Riders pull themselves up by the plastic pods around their control sticks, so each pod's outer wall needs a steel backbone. Load: 300 N forward, parallel to that wall, at z 1,470.

I measure inboard from the wall's outer face. A 5 mm steel plate behind the wall has its inner face at 9 mm and joins your piece from z 1,300 upward. Below, an 8 mm console plate has its top at z 1,246, with two 9 mm holes at 67 and 93 mm for M8 bolts from underneath. The console's skin, up to z 1,250, has an opening from 53 to 107 mm and 21 mm wide fore and aft.

The control stick's base comes out to 110 mm beside your piece. At z 1,420 its grip swings to within 66 mm of the wall, and a hand is on it. 100 a year.

The pull acts across the piece, 224 mm above its foot: 300 × 0.224 = 67 N·m. It also tries to tip the foot over its front edge, so thickness matters most. At 15 mm the bolts have a 7.5 mm lever and share 9 kN, 4.5 kN each, which M8 can hold. The foot is 48 mm wide and sees about 38 MPa; the knee above it, 30 mm wide, about 42 MPa. The slope between them is bent by 45 N·m and twisted by 36 N·m, which makes about 52 MPa together; S235 yields at 235 MPa. The foot passes the skin's opening with 3 mm all round.

The shape is laser cut from 15 mm S235 plate. From the foot it slopes outward to the pod's plate, then follows it up to z 1,440, tapering from 30 to 10 mm. That keeps steel away from the hand on the stick.

Two M8 threads, 15 mm deep, are tapped into the foot's edge, so the bolts come from below and the pod's inside stays clear.

CAD program (build123d, mm):

```python
"""Pod stay, lying flat: x is 0 at the wall's outer face and negative inboard, y is the brief's height z, and z runs through the thickness."""

from build123d import *

CONSOLE_Z = 1250
DOWN = (Align.CENTER, Align.CENTER, Align.MAX)


def toward(point, way, x_dir=None):
    """The place at a point whose z runs along way."""
    return Location(Plane(origin=point, z_dir=way, x_dir=x_dir or ((0, 1, 0) if abs(way[0]) > 0.9 else (1, 0, 0))))


def outline(corners, radius=0):
    """A sketch through corners (x, y), rounded by radius, or (x, y, radius of their own)."""
    if sum(a[0] * b[1] - a[1] * b[0] for a, b in zip(corners, [*corners[1:], corners[0]])) < 0:
        corners = corners[::-1]
    with BuildSketch() as sketch:
        Polygon(*[c[:2] for c in corners], align=None)
        for c in corners:
            if r := c[2] if len(c) > 2 else radius:
                fillet(sketch.vertices().sort_by_distance((c[0], c[1], 0))[0], r)
    return sketch.sketch


def plate(shape, thickness, holes=(), windows=()):
    """A flat piece on z = 0. holes: (diameter, centres)."""
    with BuildPart() as piece:
        with BuildSketch():
            add(shape)
            for cut in windows:
                add(cut, mode=Mode.SUBTRACT)
            for diameter, centres in holes:
                with Locations(*centres):
                    Circle(diameter / 2, mode=Mode.SUBTRACT)
        extrude(amount=thickness)
    return piece.part


WALL = 4
STAY_FOOT, STAY_T, POD_PLATE_T = (-104, -56), 15, 5
STAY_BOLT_X, STAY_THREAD = (-93, -67), (15, 19)

(inner, outer), foot, wall = STAY_FOOT, CONSOLE_Z - WALL, -WALL - POD_PLATE_T
blank = plate(outline([(inner, foot), (outer, foot), (outer, 1262, 8), (wall, 1300), (wall, 1440), (wall - 10, 1440, 4), (wall - 30, 1312, 20), (inner, 1272, 8)]), STAY_T)
with BuildPart() as stay:
    add(blank)
    with Locations(*[toward((x, foot, STAY_T / 2), (0, -1, 0)) for x in STAY_BOLT_X]):
        Cylinder(4, STAY_THREAD[0], align=DOWN, mode=Mode.SUBTRACT)
        Cylinder(3.4, STAY_THREAD[1], align=DOWN, mode=Mode.SUBTRACT)

result = stay.part
```
